One fastener holds a soft copper jaw, 1.2 mm thick at its floor, inside a steel lever 0.9 mm thick in a battery clamp. Both have a 4.2 mm hole, and the lever's walls already keep the jaw from turning. The lever wears a soft PVC coat 0.4 mm thick, but is bare where the jaw and the fastener lie on it. The battery post pushes the jaw onto the lever, so the fastener only has to keep the two together when the clamp is dropped or pulled off. Outside, it lies on the lever's back, where hands and bodywork may touch it; inside, it stands between jaw walls 14.6 mm apart, and a post passes at least 8 mm above the jaw's floor. The joint is never undone. It sees acid damp, and 200,000 are made a year.

A joint that is never undone and carries little load calls for a rivet. I make it semi-tubular, cold-headed from soft C10C steel and zinc-plated.

The shank is 4 mm in the 4.2 mm holes, with a grip of 0.9 + 1.2 = 2.1 mm. The tail has a 3 mm hollow, which leaves a wall of 0.5 mm. That wall rolls over with less force than a solid tail needs, which spares the soft copper.

The rolled rim is 6.4 mm across and overlaps the hole by 1.1 mm all round. It stands only 0.7 mm high, far below the post. The head is a low dome, 8.8 mm across and 1.4 mm high with a rounded edge, so it does not catch a hand.

The part in CadQuery (millimetres):

```python
"""Jaw rivet."""

import math

import cadquery as cq

SHEET = 0.9  # the steel under the coat
STRIP = 1.2
RIVET_D = 4
HEAD_D, HEAD_H, HEAD_RIM, RIM_R, NECK_R = 8.8, 1.4, 0.9, 0.3, 0.2
HOLLOW_D, HOLLOW_DEPTH, ROLL_D, ROLL_H = 3, 0.8, 6.4, 0.7  # a rivet's hollow tail, rolled over

grip = SHEET + STRIP

# The dome is level at the axis and meets the rim of the head
rise = HEAD_H - HEAD_RIM
dome_r = ((HEAD_D / 2) ** 2 + rise**2) / (2 * rise)
half_angle = math.asin(HEAD_D / 2 / dome_r) / 2
dome_mid = (dome_r * math.sin(half_angle), -HEAD_H + dome_r * (1 - math.cos(half_angle)))

part = (
    cq.Workplane("XZ")
    .moveTo(0, -HEAD_H)
    .threePointArc(dome_mid, (HEAD_D / 2, -HEAD_RIM))
    .lineTo(HEAD_D / 2, 0)
    .lineTo(RIVET_D / 2, 0)
    .lineTo(RIVET_D / 2, grip)
    .lineTo(ROLL_D / 2, grip)
    .threePointArc(((HOLLOW_D + ROLL_D) / 4, grip + ROLL_H), (HOLLOW_D / 2, grip))
    .lineTo(HOLLOW_D / 2, grip - HOLLOW_DEPTH)
    .lineTo(0, grip - HOLLOW_DEPTH)
    .close()
    .revolve(360, (0, 0, 0), (0, 1, 0))
)

# The rim of the head, then the neck under it
part = (
    part.edges("%CIRCLE")
    .filter(lambda e: abs(e.Center().z + HEAD_RIM) < 1e-4 and abs(e.radius() - HEAD_D / 2) < 1e-4)
    .fillet(RIM_R)
)
part = (
    part.edges("%CIRCLE")
    .filter(lambda e: abs(e.Center().z) < 1e-4 and abs(e.radius() - RIVET_D / 2) < 1e-4)
    .fillet(NECK_R)
)

result = part
```
